Users of a scroll pump sometimes swap this closure for an air filter, to dry the pump out. They do it from above, without taking the cowl off.
- Port: G1/8, threaded 13.5 mm deep, facing up, with a 10 × 1.5 O-ring in a recess 13.6 in diameter and 1.15 deep.
- The cowl has an 18.5 mm hole over the port. The hole's edge is 19 mm above the port's face at the rear, on a raised strip, and 15 mm at the front.
- In use nothing may stick out of the cowl.
- Once unscrewed, the part must be within reach of the fingers.
- It must be helium-tight against 1 bar, at about 70 °C.
- Common hand tools only.
- One per pump, 3,000 a year.

The port lies 15 to 19 mm down a narrow hole, so the head has to be tall and the thread long. The head is 17 mm in diameter, 0.75 clear of the hole all round, and 11 high. Tightened, it stays 4 mm below the hole's front edge and 8 mm below its rear edge.

The thread is 12 mm long, far more than strength needs. It lets go of the port only after the plug has risen about 10 mm, and by then the head stands some 2 mm out of the hole at the rear and 6 mm at the front.

After a run the head is at about 70 °C, and bare aluminium that hot burns fingers that hold it for more than about a second. Whoever unscrews the plug has the key in hand and seldom the manual, so the warning must also stand at the hole. The cowl's designer is asked for a hot-surface sign (ISO 7010 W017), 25 mm wide, on the cowl's top just in front of the hole, where about 40 mm is free. The sign doesn't make the head any cooler. The pump's manual must tell users to let it cool first, or to wear heat-proof gloves.

A spanner can't get in there, so the drive is a 6 mm hexagon socket, 8 deep, broached over a drilled hole that ends inside the head. That keeps the gas side solid.

It is turned from 6061-T6 like the scroll it screws into. The flat under the head presses the O-ring, and a relief behind the thread lets it seat.

The model, in CadQuery:

```python
"""Ballast plug. Turned by a key through the hole in the cowl; once unscrewed, its knurled head stands out of that hole.

Drawn upside down: z = 0 is the flat under the head, and the thread points up. The knurl isn't drawn.
"""

import math
import cadquery as cq


def slope(degrees):
    return math.tan(math.radians(degrees))


G18 = (9.728, 0.907, 10)
KNOB_D, KNOB_H, KNOB_L, KNOB_AF, KNOB_SOCKET = 17, 11, 12, 6, 8


def turned(profile):
    """A solid of revolution about z, from (diameter, z) points."""
    points = [(d / 2, z) for d, z in profile]
    return cq.Workplane("XZ").polyline(points).close().revolve(360, (0, 0, 0), (0, 1, 0))


def drilled(d, depth):
    """A drilled hole with its point, up from z = 0."""
    return turned([(0, 0), (d, 0), (d, depth), (0, depth + d / 2 * slope(20))])


def spigot(thread, length):
    """Profile of a port's male thread and its relief, up from the shoulder at z = 0."""
    d, pitch, _ = thread
    root, relief = round(d - 1.45 * pitch, 1), round(1.5 * pitch, 1)
    return [(root, 0), (root, relief), (d, relief), (d, length - (d - root) / 2), (root, length)]


socket = (
    cq.Workplane("XY", origin=(0, 0, -KNOB_H))
    .polygon(6, KNOB_AF / math.cos(math.radians(30)))
    .extrude(KNOB_SOCKET)
)

plug = (
    turned([(0, -KNOB_H), (KNOB_D, -KNOB_H), (KNOB_D, 0), *spigot(G18, KNOB_L), (0, KNOB_L)])
    .cut(drilled(KNOB_AF, KNOB_SOCKET + 1).translate((0, 0, -KNOB_H)))
    .cut(socket)
)

result = plug
```
